We need the housing for a tracked carrier's controls. It stands on two 8 mm steel shelves, held by four M6 bolts from below at 120 lengthwise x 188 across. Their centre is the datum. The shelves begin 80 to each side of it; between them the floor is free underneath.

Room: 95 forward up to a height of 20, where a cross tube lies, and 119 forward above it, where posts stand; up to 200 high, and 117 to each side at a height of 72, where shaft bolts must come out. The deck's edge is 136 behind, and nothing may stick out past it.

Inside go a 42 x 42 x 58 contactor, a 58 x 54 converter, a 44 x 46 fuse box (M4 screws), a 90 x 84 circuit board on M3 screws, and a small receiver. The rear carries a 22 mm stop button standing 39 proud, a 20 mm isolator, a 16 mm charging socket and an antenna. Seven M16 cable glands face forward and stand 22 proud.

Rain and mud come from all sides. The units inside must be fitted, wired and replaced from above alone. 300 a year.

At 300 a year a folded box needs no tooling. It is 2 mm DC01, which folds well, laser cut with every opening in the flat.

The size is 180 x 220 x 130. The front wall at 90 clears the cross tube at 95. The glands reach 112, above the tube and 7 short of the posts. The rear wall is 46 inside the deck's edge, so the 39 mm stop button stays 7 inside it. The sides at 110 leave the shaft bolts their way out.

Nobody can hold a nut under the floor while fitting units from above, or inside the box while bolting it from below, so the floor has holes for pressed-in nuts and standoffs: four M6 for the shelves, six M4 for the units and four M3 for the board. The M6 nuts sit inside. The M4 nuts sit underneath and reach 77 from the middle, 3 short of the shelves.

The side walls end in 18 mm lips turned outward. They carry the lid's four nuts outside the opening, which stays free for wiring. The end walls lap the side walls at the corners; sealant closes the seams after coating.

All glands sit in the front wall and all controls in the rear one.

CAD program (FreeCAD, mm):

```python
"""Control box. Origin in the middle of the floor's underside. The end walls lap the side walls."""

import FreeCAD as App
import Part
from FreeCAD import Vector

SHEET_T, SHEET_R, CORNER_GAP = 2, 2, 0.5
BOX_L = 180
BOX_W = 220
BOX_H = 130
BOX_LIP = 18
BOX_SCREWS, LID_SCREWS = (120, 188), (130, 242)
CONTACTOR_AT = (45, -39)
CONTACTOR_SCREWS = 54
CONVERTER_AT = (-45, 38)
CONVERTER_SCREWS = 68
FUSE_BOX_AT = (-25, -43)
FUSE_BOX_SCREWS = 60
BOARD_AT = (38, 44)
BOARD_SCREWS = (80, 74)
STOP_AT, ISOLATOR_AT, SOCKET_AT, ANTENNA_AT = (52, 80), (-52, 72), (0, 46), (0, 100)
GLANDS = {"feed": (-65, 72), "switched": (-39, 65), "minus": (-6, 52), "right signal": (41, 52), "left signal": (67, 52),
          "right brake": (28, 96), "left brake": (67, 96)}
GLAND_HOLE, STOP_HOLE, ISOLATOR_HOLE, SOCKET_HOLE, ANTENNA_HOLE = 16.3, 22.3, 20.3, 16.2, 6.5
CLINCH = {4: (5.4, 7.9, 2), 5: (6.4, 8.7, 2), 6: (8.7, 11, 4)}  # shank, body, height
STANDOFF_D = 4.2
SIDES = (-1, 1)  # right, left
X, Y, Z = Vector(1, 0, 0), Vector(0, 1, 0), Vector(0, 0, 1)


def profile(corners, axis):
    """An upright face with square corners, each given as (place along the axis, height, radius)."""
    points = [axis * c[0] + Z * c[1] for c in corners]
    bends = []
    for n, p in enumerate(points):
        r = corners[n][2]
        u = (points[n - 1] - p).normalize()
        v = (points[(n + 1) % len(points)] - p).normalize()
        bends.append((p + u * r, p + (u + v) * (r * (1 - 0.5 ** 0.5)), p + v * r))
    edges = []
    for n, (start, middle, end) in enumerate(bends):
        edges.append(Part.LineSegment(bends[n - 1][2], start).toShape())
        if corners[n][2] > 0:
            edges.append(Part.Arc(start, middle, end).toShape())
    return Part.Face(Part.Wire(edges))


def channel(width, height, t, r):
    """A bent U that stands on the x axis."""
    w = width / 2
    return profile([(-w, height, 0), (-w, 0, r + t), (w, 0, r + t), (w, height, 0),
                    (w - t, height, 0), (w - t, t, r), (t - w, t, r), (t - w, height, 0)], X)


def grid(spans, at=(0, 0)):
    return [(at[0] + i * spans[0] / 2, at[1] + j * spans[1] / 2) for i in SIDES for j in SIDES]


def across(span, at):
    return [(at[0], at[1] + s * span / 2) for s in SIDES]


def hat(width, height, lip):
    """A sheet U whose edges are turned outward."""
    w, t, r = width / 2, SHEET_T, SHEET_R
    bend = SHEET_T + SHEET_R
    return profile([(-w - lip, height - t, 0), (-w, height - t, r), (-w, 0, bend),
                    (w, 0, bend), (w, height - t, r), (w + lip, height - t, 0),
                    (w + lip, height, 0), (w - t, height, bend), (w - t, t, r),
                    (t - w, t, r), (t - w, height, bend), (-w - lip, height, 0)], Y)


def extrude_both(face, way):
    return face.translated(way * -1).extrude(way * 2)


BOX_UNIT_SCREWS = [*across(CONTACTOR_SCREWS, CONTACTOR_AT), *across(CONVERTER_SCREWS, CONVERTER_AT), *across(FUSE_BOX_SCREWS, FUSE_BOX_AT)]

inset = SHEET_T + SHEET_R + CORNER_GAP  # the corner seams and reliefs are filled with sealant after coating, which is left off
sides = extrude_both(channel(BOX_L, BOX_H, SHEET_T, SHEET_R), Y * (BOX_W / 2 - inset))
flanks = [Part.makeBox(SHEET_T, BOX_W, BOX_H - inset, Vector(x, -BOX_W / 2, inset))
          for x in (-BOX_L / 2, BOX_L / 2 - SHEET_T)]
ends = extrude_both(hat(BOX_W, BOX_H, BOX_LIP), X * (BOX_L / 2 - SHEET_T - CORNER_GAP))
for x in (-BOX_L / 2, BOX_L / 2 - inset):
    ends = ends.cut(Part.makeBox(inset, 2 * BOX_W, 2 * inset, Vector(x, -BOX_W, -inset)))
box = sides.multiFuse([*flanks, ends]).removeSplitter()

holes = []
for d, places in ((CLINCH[6][0], grid(BOX_SCREWS)), (CLINCH[4][0], BOX_UNIT_SCREWS), (STANDOFF_D, grid(BOARD_SCREWS, BOARD_AT)), (CLINCH[4][0], grid(LID_SCREWS))):
    for x, y in places:
        holes.append(Part.makeCylinder(d / 2, BOX_H + 2, Vector(x, y, -1), Z))
for at, d in ((STOP_AT, STOP_HOLE), (ISOLATOR_AT, ISOLATOR_HOLE), (SOCKET_AT, SOCKET_HOLE), (ANTENNA_AT, ANTENNA_HOLE)):
    holes.append(Part.makeCylinder(d / 2, SHEET_T + 2, Vector(-BOX_L / 2 - 1, at[0], at[1]), X))
for y, z in GLANDS.values():
    holes.append(Part.makeCylinder(GLAND_HOLE / 2, SHEET_T + 2, Vector(BOX_L / 2 - SHEET_T - 1, y, z), X))

result = box.cut(holes)
Part.show(result)
```
